One arm carries both right-hand rotor pods of a drone. Datum: fuselage seam z = 0, x outward from the centreline, nose toward −y; mm.
- Root fitting: face at x = 216; spigot 37.7 × 21.7, corners 7.85, 42 long, at y −28, z 0. Vertical 5.05 holes 14 and 32 along it.
- Pod axes: x 378, y ±364. Round inserts at z = 12 point outward from each: the front one 60° toward the rear, the rear one 71° toward the nose. Spigots 22.7 × 40 start 56 from the pod axis; vertical 3.05 holes 10 and 30 along them.
- Antenna jack, 6.35 thread, 3 wall: x 458, y −1, z 34, fitted from below; blanking plug for a 20 hole.
- Four 5 mm leads and the antenna's 2 mm lead inside.
- Blades sweep above z 76 and below −42.
- 86 N up at each pod.
- Rain; 150 a year.

The arm must be hollow, forked and stiff, with three accurate seats. A sand casting in A356 gives fork and cable way in one piece; welded tubes would need joints where bending is greatest.

A stem about 56 × 34 mm at the root sweeps out to a boom that bows outward between the pods. An open window lightens the fork between stem and rear strut. The boom is 40 × 30 mm at the elbow and 28 mm round at the tips. Cast walls are 3.3 mm, thicker along the stem's edges, and 4.3 mm at the necks. Near the elbow 86 N × 0.31 m makes 27 N m, or about 13 MPa.

Root and tips are cast with 2 mm stock, 1.8 mm in the tips' bores, then machined to seats 0.15 mm clear of the spigots for glue. Dowel holes from below fix the pods' angle. A 20 mm opening under the elbow lets leads and jack in, and the antenna stands on a machined face above it.

CAD program (FreeCAD, mm):

```python
"""Right arm. It is drawn as the left one, with x outward, and mirrored last, so that the result lies at negative x."""

import math
import FreeCAD as App
import Part
from FreeCAD import Vector

BOND = 0.15  # glue line
HULL = [  # x, nose, tail, crest's y and z, keel's y and z, fullness of chin, brow, back and tail
    (0, -226, 243, -45, 30, 15, -101, 1.9, 2.1, 6, 6),
    (25, -215, 240, -45, 25, 15, -101, 1.85, 2.1, 6, 6),
    (50, -193, 224, -45, 18, 20, -99, 1.7, 2.3, 6, 5.5),
    (70, -174, 188, -40, 15, 20, -88, 1.6, 2.4, 5.5, 3.8),
    (90, -155, 126, -30, 15, 10, -60, 1.6, 2.4, 4, 2.6),
    (112, -134, 58, -25, 15, -10, -31, 1.8, 2.4, 3, 2.3),
    (140, -109, 18, -25, 15, -25, -20, 2.1, 2.6, 2.8, 2.4),
    (172, -81, 3, -27, 16, -28, -17, 2.4, 2.7, 2.8, 2.7),
    (204, -57, 0, -28, 17, -28, -17, 2.8, 2.9, 2.9, 2.8),
]
SHOULDER_X = HULL[-1][0]
SMA_HOLE = 6.5
SMA_WALL = 3
SPAR_Y = -28
FOLD_X = 210
COLLAR_T = FOLD_X - SHOULDER_X
ARM_SPIGOT = 42
ARM_SOCKET = (38, 22, 8)  # width, height and corners of the arm's seat on its fitting
ROOT_DOWEL, ROOT_DOWELS, ROOT_DOWEL_Z = (5, 10), (14, 32), -15.6  # from below, so far along the spigot
DOWEL_PRESS = 0.03
POD_X = 378
POD_Y = 364
BOOM_Z = 12
FRONT_BOOM, REAR_BOOM = 60, -71  # headings at which the left booms leave their pods
TIP_X = 56
TIP_SPIGOT = 22.7
TIP_L = 40
TIP_DOWEL, TIP_DOWELS = (3, 6), (10, 30)  # from below; they set the rotors' axis upright
ARM_WALL, ARM_NECK_WALL, ARM_STOCK = 3.3, 4.3, 2
ARM_EDGE_WALL = 1.15  # the wall is so many times as thick along the stem's two edges
ARM_RAMP = (262, 335)  # the arm's widest line climbs to the booms' height between these
ARM_X = FOLD_X + COLLAR_T
STEM = [  # run, front edge x and y, rear edge x and y, top, bottom, fullness
    (0, 216, -56, 216, 0, 17, -17, 2.9),
    (50, 268, -50, 262, 10, 19, -15, 2.9),
    (100, 325, -30, 303, 29, 22, -9, 2.9),
    (150, 378, -18, 346, 54, 24.5, -5, 2.9),
    (185, 417, -21, 378, 84, 26, -2, 3),
    (210, 442, -39, 397, 118, 26, 0.5, 3.1),
    (228, 458, -68, 409, 150, 25, 3, 3.2),
    (245, 473, -105, 426, 178, 22, 5, 3.2),
]
BOOM = [  # y, x, half width, top, bottom
    (-225, 454, 16, 27, 0), (-178, 471, 18, 28, 1), (-130, 477, 20, 29, 1), (-70, 472, 20, 29.5, 1), (0, 460, 20, 30, 0), (80, 446, 18, 29, -1),
    (160, 432, 16, 28, -1.5)
]
BOOM_TIP_R = 14
FORK_WINDOW, FORK_WINDOW_R = [(356, 31), (419, 25), (404, 73)], 5
ELBOW_X, ELBOW_Y, ELBOW_Z, ELBOW_D = 458, -1, 34, 33
ELBOW_PORT, ELBOW_PORT_Z, ELBOW_SEAT = 20, -2, 12  # the opening underneath, through which the leads are drawn and the jack is fitted


def polar(radius, angle, z=0):
    return Vector(radius * math.cos(math.radians(angle)), radius * math.sin(math.radians(angle)), z)


def between(rows, at):
    """The row at a place, on curves through the given rows that never overshoot them."""
    k = min(max(sum(r[0] <= at for r in rows) - 1, 0), len(rows) - 2)
    rate = lambda i: [(v - u) / (rows[i + 1][0] - rows[i][0]) for u, v in zip(rows[i], rows[i + 1])]
    slope = lambda i: [2 * p * q / (p + q) if p * q > 0 else 0 for p, q in zip(rate(max(i - 1, 0)), rate(min(i, len(rows) - 2)))]
    h = rows[k + 1][0] - rows[k][0]
    t = (at - rows[k][0]) / h
    return [
        (1 + 2 * t) * (1 - t) ** 2 * a + t * (1 - t) ** 2 * h * p + t * t * (3 - 2 * t) * b + t * t * (t - 1) * h * q
        for a, b, p, q in zip(rows[k], rows[k + 1], slope(k), slope(k + 1))
    ]


def steps(start, end, count):
    return [start + (end - start) * k / count for k in range(count + 1)]


def oval(front, top, rear, bottom, fullness, count=6):
    """Points round a section from its lowest one, through four extremes. Fullness 2 makes a quarter an ellipse, 6 nearly square."""
    points = []
    for k, (side, pole, n) in enumerate(zip((front, front, rear, rear), (bottom, top, top, bottom), fullness)):
        arc = []
        for way in (polar(1, angle) for angle in steps(0, 90, count)):
            way = way * (abs(way.x) ** n + abs(way.y) ** n) ** (-1 / n)
            arc.append((pole[0] + (side[0] - pole[0]) * way.x, side[1] + (pole[1] - side[1]) * way.y))
        points += (arc if k % 2 else arc[::-1])[:-1]
    return points


def skin(ring, stations):
    """A smooth solid through the sections ring(station)."""
    wires = []
    for station in stations:
        points = ring(station)
        curve = Part.BSplineCurve()
        curve.interpolate(Points=points, PeriodicFlag=True, Parameters=[float(i) for i in range(len(points) + 1)])
        wires.append(Part.Wire([curve.toShape()]))
    return Part.makeLoft(wires, True, False, False, 8)


PODS = [(-POD_X, -POD_Y, 180 - FRONT_BOOM), (POD_X, -POD_Y, FRONT_BOOM), (POD_X, POD_Y, REAR_BOOM), (-POD_X, POD_Y, 180 - REAR_BOOM)]
BOOM_ENDS = [
    App.Placement(Vector(x, y, BOOM_Z), App.Rotation(Vector(0, 0, 1), heading)) * App.Placement(Vector(TIP_X, 0, 0), App.Rotation())
    for x, y, heading in PODS[1:3]
]
BOOM_TIPS = [end.multVec(Vector(run, 0, 0)) for end in BOOM_ENDS for run in (-10, 20, 46)]
BOOM_ROWS = sorted(BOOM + [(p.y, p.x, BOOM_TIP_R, BOOM_Z + BOOM_TIP_R, BOOM_Z - BOOM_TIP_R) for p in BOOM_TIPS])
TIP_SEAT = TIP_SPIGOT + 2 * BOND
TIP_PINS = [end.multVec(Vector(run, 0, -BOOM_TIP_R)) for end in BOOM_ENDS for run in TIP_DOWELS]
ROOT_PINS = [Vector(ARM_X + run, SPAR_Y, ROOT_DOWEL_Z) for run in ROOT_DOWELS]


def arm_seam(x):
    return BOOM_Z * min(max((x - ARM_RAMP[0]) / (ARM_RAMP[1] - ARM_RAMP[0]), 0), 1)


def arm_section(front, rear, top, bottom, fullness):
    return [
        front + (rear - front) * u + Vector(0, 0, z) for u, z in oval((0, arm_seam(front.x)), (0.5, top), (1, arm_seam(rear.x)), (0.5, bottom), [fullness] * 4)
    ]


def stem_ring(run, wall=0):
    _, xa, ya, xb, yb, top, bottom, fullness = between(STEM, run)
    _, *slopes = (b - a for a, b in zip(between(STEM, run - 1), between(STEM, run + 1)))
    edges = (xa, ya, *slopes[:2], wall), (xb, yb, *slopes[2:4], -wall)
    front, rear = (Vector(x, y, 0) + Vector(-dy, dx, 0).normalize() * (ARM_EDGE_WALL * inward) for x, y, dx, dy, inward in edges)
    return arm_section(front, rear, top - wall, bottom + wall, fullness)


def boom_ring(y, wall=0):
    _, x, half, top, bottom = between(BOOM_ROWS, y)
    across = Vector(16, between(BOOM_ROWS, y - 8)[1] - between(BOOM_ROWS, y + 8)[1], 0).normalize() * (half - wall)
    middle = Vector(x, y, 0)
    return arm_section(middle + across, middle - across, top - wall, bottom + wall, 2 + (half - BOOM_TIP_R) / 15)


def fork_window(wall):
    """The opening between the stem and its rear strut, rounded over to both faces."""
    core = Part.makePolygon([Vector(x, y, 0) for x, y in FORK_WINDOW + FORK_WINDOW[:1]])
    wires = []
    for z in (-22, -11, 0, 11, 22):
        wire = core.makeOffset2D(FORK_WINDOW_R + wall + z * z / 50).Wires[0]
        wires.append(wire.translated(Vector(0, 0, BOOM_Z + z)))
    return Part.makeLoft(wires, True, False, False, 8)


def arm_socket(inset, x, length):
    wide, high, corner = ARM_SOCKET
    block = Part.makeBox(length, wide - 2 * inset, high - 2 * inset, Vector(x, SPAR_Y + inset - wide / 2, inset - high / 2))
    return block.makeFillet(corner - inset, [e for e in block.Edges if e.BoundBox.XLength > 1])


def arm_outside():
    """As it is cast, with stock on the root, the tips and both faces of the elbow."""
    outside = skin(boom_ring, steps(BOOM_ROWS[0][0], BOOM_ROWS[-1][0], 32))
    for end in BOOM_ENDS:
        outside = outside.cut(Part.makeBox(80, 60, 60, Vector(-80 - ARM_STOCK, -30, -30)).transformed(end.toMatrix()))
    outside = outside.fuse(skin(stem_ring, steps(-ARM_STOCK, STEM[-1][0], 20)))
    outside = outside.cut(fork_window(0))
    outside = outside.fuse(Part.makeCone(ELBOW_D / 2 + 1.5, ELBOW_D / 2, 15 + ARM_STOCK, Vector(ELBOW_X, ELBOW_Y, ELBOW_Z - 15)))
    outside = outside.fuse(Part.makeCone(ELBOW_D / 2, ELBOW_D / 2 + 1.5, 12, Vector(ELBOW_X, ELBOW_Y, ELBOW_PORT_Z - ARM_STOCK)))
    return outside.removeSplitter()


def arm_room():
    """What the core leaves free"""
    wall = lambda y: between([(0, ARM_WALL), (200, ARM_WALL), (265, ARM_NECK_WALL), (400, ARM_NECK_WALL)], abs(y))[1]
    room = skin(lambda y: boom_ring(y, wall(y)), steps(BOOM_ROWS[0][0], BOOM_ROWS[-1][0], 30))
    room = room.fuse(skin(lambda run: stem_ring(run, ARM_WALL), steps(ARM_SPIGOT + 2, STEM[-1][0] - 2, 17)))
    room = room.cut(fork_window(ARM_WALL))
    room = room.fuse(arm_socket(ARM_STOCK, ARM_X - 10, ARM_SPIGOT + 16))
    top = ELBOW_Z - SMA_WALL - ARM_STOCK
    room = room.fuse(Part.makeCone(ELBOW_D / 2 - 3, ELBOW_D / 2 - 4, 11, Vector(ELBOW_X, ELBOW_Y, top - 11)))
    room = room.fuse(Part.makeCylinder(ELBOW_PORT / 2 - ARM_STOCK, ELBOW_Z + 5, Vector(ELBOW_X, ELBOW_Y, top - ELBOW_Z - 5)))
    return room.removeSplitter()


def make_left_arm():
    arm = arm_outside().cut(arm_room())
    cutters = []
    for end in [App.Placement(Vector(ARM_X, SPAR_Y, 0), App.Rotation())] + BOOM_ENDS:
        cutters.append(Part.makeBox(10, 70, 60, Vector(-10, -35, -30)).transformed(end.toMatrix()))
    cutters.append(arm_socket(0, ARM_X, ARM_SPIGOT + 1))

    along = Vector(1, 0, 0)
    bore = Part.makeCylinder(TIP_SEAT / 2, TIP_L + 1, Vector(0, 0, 0), along)
    bore = bore.fuse(Part.makeCone(TIP_SEAT / 2, 0.5, 0.3 * (TIP_SEAT - 1), Vector(TIP_L + 1, 0, 0), along))
    cutters += [bore.transformed(end.toMatrix()) for end in BOOM_ENDS]

    cutters.append(Part.makeBox(40, 40, 10, Vector(ELBOW_X - 20, ELBOW_Y - 20, ELBOW_Z)))
    cutters.append(Part.makeCylinder(SMA_HOLE / 2, 2 * SMA_WALL + 2, Vector(ELBOW_X, ELBOW_Y, ELBOW_Z - SMA_WALL - 1)))

    port = Vector(ELBOW_X, ELBOW_Y, ELBOW_PORT_Z)
    cutters.append(Part.makeBox(40, 40, 10, port - Vector(20, 20, 10)))
    cutters.append(Part.makeCylinder(ELBOW_PORT / 2, BOOM_Z, port))
    cutters.append(Part.makeCylinder(ELBOW_SEAT / 2, ELBOW_Z - SMA_WALL - ELBOW_PORT_Z, port))

    for (d, length), places in ((ROOT_DOWEL, ROOT_PINS), (TIP_DOWEL, TIP_PINS)):
        for place in places:
            cutters.append(Part.makeCylinder((d - DOWEL_PRESS) / 2, 2 * length, place - Vector(0, 0, length)))

    for cutter in cutters:
        arm = arm.cut(cutter)
    return arm.removeSplitter()


result = make_left_arm().mirror(Vector(0, 0, 0), Vector(1, 0, 0))
Part.show(result)
```
